A small survey boat is lifted at the bow by a hand opening in its foam fender. This piece is the hard core inside that foam, and 360 N of lift pass through it.

Datum: the axis of a 10 mm bow bolt, under its head. The bolt runs straight aft. The stem stands 50 mm aft of the datum, and the bow's outline falls back to 59 aft at 29 off centre and 94 aft at 100. Two 4.2 mm screws lie 5 mm lower. Their heads are 63 aft and 92 to each side, and they point aft and inboard at 28° to the bolt.

The finished hand opening runs from 10 to 39 aft, 75 to each side, and is lined with foam. The foam reaches from 24 below the datum to 23 above, and 9 ahead. Sea water and sun. 100 a year.

The core must be stiff in the hand, stand wet foam and take three fixings. Acetal does not rot or swell much, and a flat outline with drilled holes needs no tool, so it is routed from 20 mm plate with an 8 mm cutter. A laser would melt and taper a cut this deep, and acetal burns easily.

The plate's middle lies 2.5 mm below the bolt and 2.5 above the screws, so one thickness holds both. Its opening is 3 mm larger all round than the finished one, which leaves room for the foam lining. The rear edge follows the bow about 3 mm clear of it.

Ahead of the opening a bar 7 mm thick and 20 high remains. With half the lift 35 mm to each side of the bolt, the bar carries 6.3 N m. At the section weakened by the 10.2 mm bolt hole that is about 25 MPa, against some 65 for acetal. The thicker web, 7 mm, lies under the bolt, where lifting presses. The screws pass 4.5 mm holes.

CAD program (build123d, mm):

```python
"""Grip core: x forward, y to port, z up. The datum, on the bolt's axis under its head, is at (1582, 0, 194)."""

import math
from bisect import bisect
from build123d import *

AHEAD = (1, 0, 0)
UP = (0, 0, 1)
SIDES = (1, -1)
CLEAR = {3: 3.4, 4: 4.5, 5: 5.5, 6: 6.6}  # clearance holes


def tan(degrees):
    return math.tan(math.radians(degrees))


def facing(point, way, across=None):
    """The place at point whose z axis lies along way."""
    return Plane(point, x_dir=across, z_dir=way).location


def spot(place, x=0, y=0, z=0):
    return tuple((place * Pos(x, y, z)).position)


def heading(place, way=UP):
    return tuple((place * Pos(way)).position - place.position)


def blend(rows, t):
    """The values at t on smooth curves through rows (t, value, ...), which never overshoot them."""
    k = min(max(bisect([r[0] for r in rows], t) - 1, 0), len(rows) - 2)
    a, b = rows[k], rows[k + 1]
    h, out = b[0] - a[0], []
    u = (t - a[0]) / h

    def slope(j, i):
        runs = [(rows[n + 1][0] - rows[n][0], rows[n + 1][i] - rows[n][i]) for n in (max(j - 1, 0), min(j, len(rows) - 2))]
        (h0, p), (h1, q) = [(run, rise / run) for run, rise in runs]
        return 3 * (h0 + h1) / ((2 * h1 + h0) / p + (h1 + 2 * h0) / q) if p * q > 0 else 0

    for i in range(1, len(a)):
        out.append((1 + 2 * u) * (1 - u) ** 2 * a[i] + u * (1 - u) ** 2 * h * slope(k, i) + u * u * (3 - 2 * u) * b[i] + u * u * (u - 1) * h * slope(k + 1, i))
    return out


DRAFT = 3
GUNWALE = [(-40, -40, 318), (400, 400, 318), (800, 800, 318), (920, 920, 315), (1000, 1000, 308), (1090, 1090, 294), (1184, 1182, 274), (1278, 1272, 248), (1367, 1355, 215),
           (1450, 1430, 179), (1476, 1452, 165), (1502, 1466, 143), (1560, 1492, 91), (1630, 1523, 29), (1655, 1531, 5), (1665, 1531, -5), (1690, 1523, -29)]
STEM = 1655  # the station of the stem
LAP_Z, LAP_TOP = 194, 214  # screws through the lap of hull and deck; the deck has draft below the lap's top


def lap_out(z):
    return (LAP_TOP - z) * tan(DRAFT)


def gunwale(t, out, z):
    (x0, y0), (x, y), (x1, y1) = (blend(GUNWALE, t + d) for d in (-15, 0, 15))
    return Vector(x, y, z) + Vector(y0 - y1, x1 - x0).normalized() * out


GRIP = (1543, 1572, 75)
BOW_BOLT_X = (1482, 1582)
BOW_BOLT_HOLE = 10.2
BOW_BOLT_HEAD = (16, 7)
BOW = facing((0, 0, LAP_Z), AHEAD)
SHOULDER = [gunwale(1572, lap_out(LAP_Z - 5) + out, LAP_Z - 5) for out in (0, 1)]
FENDER_SCREWS = [facing((SHOULDER[0].X, s * SHOULDER[0].Y, SHOULDER[0].Z), (SHOULDER[1].X - SHOULDER[0].X, s * (SHOULDER[1].Y - SHOULDER[0].Y), 0)) for s in SIDES]
FENDER_GRIP = 23.5  # from the deck to the heads of the fender's screws
CORE_Z, CORE_T, CORE_COVER, CORE_CORNER = 181.5, 20, 4.5, ((1571, 90), (BOW_BOLT_X[1], 66))  # the rigid core of the bow grip
FENDER_HOLES = [(BOW * Pos(0, 0, BOW_BOLT_X[1]), BOW_BOLT_HOLE, BOW_BOLT_HEAD[0] + 0.5), *((p * Pos(0, 0, FENDER_GRIP), CLEAR[4], 8.2) for p in FENDER_SCREWS)]


def post(places, d, z0, z1, mode=Mode.ADD):
    """A cylinder from z0 to z1 along the axis of each place."""
    with Locations(*places):
        with Locations((0, 0, (z0 + z1) / 2)):
            Cylinder(d / 2, abs(z1 - z0), mode=mode)


def bore(places, d, z0, z1):
    post(places, d, z0, z1, Mode.SUBTRACT)


def both_sides(points):
    """An outline that is symmetric about the centre line, from its port half."""
    return [*((x, -y) for x, y in points), *points[::-1]]


def grip_slot(grow=0):
    x0, x1, half = GRIP
    with BuildSketch() as slot:
        with Locations(((x0 + x1) / 2, 0)):
            RectangleRounded(x1 - x0 + 2 * grow, 2 * (half + grow), 12 + grow)
    return slot.sketch


def core_blank():
    seat, out = Vector(spot(FENDER_SCREWS[0], z=FENDER_GRIP)), Vector(heading(FENDER_SCREWS[0]))
    aft = Vector(UP).cross(out)
    side = [*(gunwale(t, CORE_COVER, 0) for t in (STEM, 1630, 1550)), seat + aft * 18, seat - aft * 7]
    with BuildPart() as core:
        with BuildSketch(Plane.XY.offset(CORE_Z)):
            Polygon(*both_sides([*((p.X, p.Y) for p in side), *CORE_CORNER]), align=None)
            add(grip_slot(3), mode=Mode.SUBTRACT)
        extrude(amount=CORE_T, dir=UP)
    return core.part


with BuildPart() as core:
    add(core_blank())
    for place, d, _ in FENDER_HOLES:
        bore([place], d, -80, 0)

result = core.part
```
